Between a coupling nut and the rubber wedge that seals a 26.7 mm pipe, this part passes on a push of about 1.9 kN, keeps the turning nut from twisting the rubber, and stops the rubber from squeezing out. From the spigot's end face, the wedge stands out 5.3 mm when finger tight, is 34.5 mm across with a 1.5 mm radius at its back, and is driven in 1.5 mm; the spigot's nose is 36.6 mm across for 4.5 mm, then widens to its thread. The nut has a 28 mm hole for the pipe and an M40 x 1.5 thread, 38.4 mm at its crests, which must pass over the part; 60,000 a year go outdoors.

Between the 36.6 mm nose and the nut's 38.4 mm thread there is only 0.9 mm a side, and the skirt has to slide in it. That calls for thin sheet: a drawn cup in 0.5 mm steel DC01, 37 mm inside and 38 mm outside, with about 0.2 mm free on each face. Zinc plating protects it outdoors.

The cup is 7 mm high. With the wedge 5.3 mm out, the skirt already overlaps the nose by 1.2 mm, so the rubber is shut in before it is loaded. After 1.5 mm of travel the overlap is 2.7 mm, still short of the nose's 4.5 mm.

The hole is 27.3 mm, which leaves 0.3 mm round the pipe. The nut's own hole would leave 0.65 mm for the rubber to creep through. The inside corner has the wedge's 1.5 mm radius, which also suits drawing.

CAD program (OpenSCAD, mm):

```openscad
// Seal retainer; z = 0 is its back, which lies on the nut, and +Z points to the spigot.

$fn = 96;

RETAINER_T = 0.5;
RETAINER_HOLE = 27.3;
RETAINER_ID = 37;
RETAINER_H = 7;
RETAINER_BEND = 1.5;

outside = RETAINER_ID + 2 * RETAINER_T;
height = RETAINER_H;
wall = RETAINER_T;
bend = RETAINER_BEND;
hole = RETAINER_HOLE;

r = outside / 2;

// Points of a quarter arc about the centre of the bend
function bend_arc(radius, from, to, steps = $fn / 4) = [
    for (i = [0 : steps])
        let (a = from + (to - from) * i / steps)
            [r - wall - bend + radius * cos(a), wall + bend + radius * sin(a)]
];

module profile() {
    polygon(concat(
        [[hole / 2, 0]],
        bend_arc(wall + bend, -90, 0),
        [[r, height], [r - wall, height]],
        bend_arc(bend, 0, -90),
        [[hole / 2, wall]]
    ));
}

rotate_extrude()
    profile();
```
